Please design one small pinion that serves in two places in the gear train of a wind-driven toy.

- **First place:** it drives a crown gear of 30 teeth at a right angle, for 3.33:1. The crown's teeth lie 7.3 to 8.7 mm from the crown's own axis. The pinion may cover 5.3 to 11 mm from there.
- **Second place:** it drives a spur wheel of 33 teeth, module 0.5, profile shift −0.3, 1.8 mm wide, at 10.5 mm centres.

The pressure angle is 20°. In both places it sits on a knurled steel shaft end of 1.5 mm, at least 5.4 mm long, against a 2 mm shoulder. It must not slip at 2.5 mN·m, the most that a jammed toy sends back. Speeds reach 600 rpm, with light grease. We need 100,000 a year.

Both ratios give nine teeth: 30/3.33, and 33 at 10.5 mm centres with module 0.5. A profile shift of +0.3 matches the wheel's −0.3 and thickens teeth that would otherwise be thin at the root.

I mould it in acetal, which runs well in light grease. The tooth force is 2.5 N·mm / 2.25 mm = 1.1 N, or about 5 MPa in bending over the 1.8 mm wheel.

The bore is 1.485 mm, a press of 0.015 mm, and the shaft's knurl does the driving. That is 1% strain at the bore, and with 1 mm of wall below the teeth it gives about 22 MPa of hoop stress. A ring gate on the end face avoids a weld line in that wall. The length of 5.4 mm uses the whole seat. A 0.1 mm lead-in at one end starts the press.

The model, in OpenSCAD:

```openscad
// Pinion.

$fn = 96;

SEAT_D = 1.5;  // stepped, knurled shaft ends: the knurl drives, and a pinion's wall bears 22 MPa
SEAT_GRIP = 0.015;
SEAT_LEAD = 0.1;
FINE = 0.5;
PINION_TEETH = 9;
PRESSURE_ANGLE = 20;
SHIFT = 0.3;
BACKLASH = 0.12;
PINION_LENGTH = 5.4;

FLANK_STEPS = 12;
eps = 0.01;

function polar(length, angle) = length * [cos(angle), sin(angle)];

// The points of the arc from a through b to c.
function arc(a, b, c, steps = FLANK_STEPS) =
    let (
        u = b - a,
        v = c - a,
        centre = a + [v.y * (u * u) - u.y * (v * v), u.x * (v * v) - v.x * (u * u)] / (2 * cross(u, v)),
        p = a - centre,
        q = c - centre,
        start = atan2(p.y, p.x),
        sweep = atan2(cross(p, q), p * q)
    )
    [for (i = [0:steps]) centre + polar(norm(p), start + sweep * i / steps)];

// A hole of diameter d from z0 to z1, open at both ends.
module bore(d, z0, z1) {
    translate([0, 0, z0 - eps])
        cylinder(d = d, h = z1 - z0 + 2 * eps);
}

// The 45 degree lead-in of a hole whose mouth is at z, and which runs in upward.
module mouth(d, z, size) {
    translate([0, 0, z - eps])
        cylinder(r1 = d / 2 + size + eps, r2 = d / 2, h = size + eps);
}

function involute(angle) = tan(angle) * 180 / PI - angle;

// Half the angle that a tooth takes up at radius r.
function tooth_angle(module_size, teeth, shift, r) =
    let (
        pitch_r = module_size * teeth / 2,
        thickness = module_size * (PI / 2 + 2 * shift * tan(PRESSURE_ANGLE)) - BACKLASH / 2
    )
    thickness / (2 * pitch_r) * 180 / PI + involute(PRESSURE_ANGLE)
        - involute(acos(min(1, pitch_r * cos(PRESSURE_ANGLE) / r)));

// An involute spur gear with a tooth on +X.
module gear_outline(module_size, teeth, shift) {
    pitch_r = module_size * teeth / 2;
    root_r = pitch_r + module_size * (shift - 1.25);
    tip_r = pitch_r + module_size * (shift + (shift > 0 ? 0.9 : 1));
    start_r = max(pitch_r * cos(PRESSURE_ANGLE), root_r);
    radii = [start_r, 0.6 * start_r + 0.4 * tip_r, tip_r];
    half = [for (r = radii) tooth_angle(module_size, teeth, shift, r)];
    foot = half[0];
    step = 360 / teeth;

    polygon([
        for (k = [0:teeth - 1])
            let (
                a = k * step,
                rising = [for (i = [0:2]) polar(radii[i], a - half[i])],
                falling = [for (i = [2:-1:0]) polar(radii[i], a + half[i])]
            )
            each concat(
                start_r > root_r ? [polar(root_r, a - foot)] : [],
                arc(rising[0], rising[1], rising[2]),
                arc(falling[0], falling[1], falling[2]),
                start_r > root_r ? [polar(root_r, a + foot)] : []
            )
    ]);
}

module pinion() {
    difference() {
        linear_extrude(height = PINION_LENGTH)
            gear_outline(FINE, PINION_TEETH, SHIFT);
        bore(SEAT_D - SEAT_GRIP, 0, PINION_LENGTH);
        mouth(SEAT_D - SEAT_GRIP, 0, SEAT_LEAD);
    }
}

pinion();
```
